Design the last segment of a robot finger; the thumb uses it too. We need 1,000 a year.

Datum: the joint axis, x along it, z toward the fingertip, +y the back.
- The segment before it ends in a fork 14.5 mm wide, 14.7 over its bush flanges. The fork's end is rounded to a radius of 6.7 about the axis, and your part folds round it by up to 94 degrees toward the belly. Outside the fork there is a round recess of radius 6.8 for your sides.
- A 3 mm hardened pin on the axis turns in the fork's bushes and is fixed in your part.
- A link in the middle plane pulls on a 2 mm pin at y = -4.79, z = 1.74.
- A touch array, 10 x 17 x 0.8, lies at y = -4 from z = 12 to 29. Its tail, 4 x 4 and 2.6 deep, starts at z = 12, and its lead runs back past the joint.
- A rubber pad 3.2 thick covers the array.

The pad takes 10 N at z = 24. The link then pulls with up to 105 N. Stay within 20 mm of width and 40 mm from the axis. Indoor use, with knocks.

The part has to straddle a fork, hold two pins and still leave a way for a lead. I mill it from 7075-T6. A printed plastic tip would creep round the pressed pins.

The sides are 14.8 mm apart inside and 18 outside, which leaves two cheeks of 1.6 mm. The link's 105 N presses the 2 mm pin on them with 105 / (2 x 1.6 x 2) = 16 MPa. The cheeks end in a radius of 6.5, 0.3 inside the fork's recess. Holes of 2.98 and 1.99 mm grip the pins.

Behind the socket a channel 9 mm wide runs on to z = 17, open to the belly. It takes the array's tail, which ends at z = 16, and the lead. Its end corners have a radius of 1.7, so a 3 mm cutter can make them.

Beyond z = 9 the belly is flat at y = -4 for the array. The body tapers to 6.5 mm wide at z = 35, under a crowned back with rounded edges.

The part in build123d (millimetres):

```python
"""Tip segment."""

import cmath
import math
from functools import cache
from build123d import *

FINGER_W = 18
BACK_Y, CROWN, EDGE_R = 9, 1.4, 2.5
BELLY_Y = -7
ROOF_Y = 7
SEAM_GAP, SEAM_R = 0.3, 1.2
TIP_L = 35
CHANNEL_W = 9
SOCKET_W = 14.8
CHEEK_R = 6.5
SOCKET_L = 8.5
CORNER_R = 1.7
TIP_ROWS = [(9, 18, 9), (19, 17.1, 8.1), (27, 15.4, 6.2), (32.5, 11.7, 3.2), (TIP_L, 6.5, 0)]  # z, width, back
TIP_BELLY_Y, TIP_CHANNEL_L = -4, 17
JOINT_PIN, LINK_PIN = 3, 2  # h6 and m6
PRESS = 0.02
TIGHT = 0.01
LEVER, THUMB_LEVER, TIP_LEVER = (cmath.rect(r, math.radians(a)) for r, a in ((6, 122), (7, 125), (5.1, 160)))
SPREAD_BEARING = (6, 17, 9)
GUIDE_D = 4
AXLE_BEARING = (4, 8, 3)
WRIST_DOWEL = 3
JOINT_HOLE, AXLE_HOLE, GUIDE_HOLE, DOWEL_HOLE = (d - PRESS for d in (JOINT_PIN, AXLE_BEARING[0], GUIDE_D, WRIST_DOWEL))
LINK_HOLE, AXLE_SEAT, SPREAD_SEAT = (d - TIGHT for d in (LINK_PIN, AXLE_BEARING[1], SPREAD_BEARING[1]))


def xy(point):
    return point.real, point.imag


def outline(*corners):
    """A polygon through (x, y) or (x, y, radius), anticlockwise."""
    with BuildSketch() as sketch:
        Polygon(*[c[:2] for c in corners], align=None)
        for x, y, radius in (c for c in corners if len(c) == 3):
            fillet(sketch.vertices().sort_by_distance((x, y, 0))[0], radius)
    return sketch.sketch


def pin_holes(*holes):
    """Holes (point, d) right through along x."""
    with BuildPart() as pins:
        with BuildSketch(Plane.YZ):
            for point, d in holes:
                with Locations(xy(point)):
                    Circle(d / 2)
        extrude(amount=FINGER_W, both=True)
    return pins.part


def crowned(width=FINGER_W, back=BACK_Y, belly=BELLY_Y):
    """A segment's section: flat sides under a crowned back."""
    edge = back - CROWN * width / FINGER_W
    with BuildSketch() as section:
        with BuildLine():
            Polyline((-width / 2, edge), (-width / 2, belly), (width / 2, belly), (width / 2, edge))
            ThreePointArc((width / 2, edge), (0, back), (-width / 2, edge))
        make_face()
        fillet(section.vertices().group_by(Axis.Y)[-1], EDGE_R)
    return section.sketch


def channel(socket_l, end):
    """The room for links and wires, open to the belly, and wider where it takes the fork before it."""
    wide, narrow = SOCKET_W / 2, CHANNEL_W / 2
    half = [(wide, -10), (wide, socket_l, CORNER_R), (narrow, socket_l), (narrow, end, CORNER_R)]
    with BuildPart() as room:
        with BuildSketch(Plane.XZ.offset(-ROOF_Y)):
            add(outline(*half, *[(-c[0], *c[1:]) for c in reversed(half)]))
        extrude(amount=FINGER_W)
    return room.part


def cheek_outline(length):
    """The side of a segment that starts with two round cheeks."""
    cove = cmath.rect(CHEEK_R + SEAM_R, math.asin((SEAM_GAP - SEAM_R) / (CHEEK_R + SEAM_R)))
    brow = cove * CHEEK_R / abs(cove)
    with BuildSketch() as side:
        with BuildLine():
            Polyline((cove.real, SEAM_GAP), (BACK_Y + 1, SEAM_GAP), (BACK_Y + 1, length), (BELLY_Y, length), (BELLY_Y, 1.5), (-CHEEK_R, 0))
            ThreePointArc((-CHEEK_R, 0), (0, -CHEEK_R), xy(brow))
            RadiusArc(xy(brow), (cove.real, SEAM_GAP), SEAM_R)
        make_face()
    return side.sketch


@cache
def make_tip_segment():
    step = TIP_ROWS[0][0]
    with BuildPart() as segment:
        with BuildSketch(Plane.XY.offset(-CHEEK_R)):
            add(crowned(belly=BELLY_Y - 1))
        extrude(amount=CHEEK_R + step)
        with BuildSketch(Plane.YZ):
            add(cheek_outline(step))
        extrude(amount=FINGER_W, both=True, mode=Mode.INTERSECT)
        for z, width, back in TIP_ROWS:
            with BuildSketch(Plane.XY.offset(z)):
                add(crowned(width, back, TIP_BELLY_Y))
        loft()
        add(channel(SOCKET_L, TIP_CHANNEL_L), mode=Mode.SUBTRACT)
        add(pin_holes((0j, JOINT_HOLE), (TIP_LEVER, LINK_HOLE)), mode=Mode.SUBTRACT)
    return segment.part


result = make_tip_segment()
```
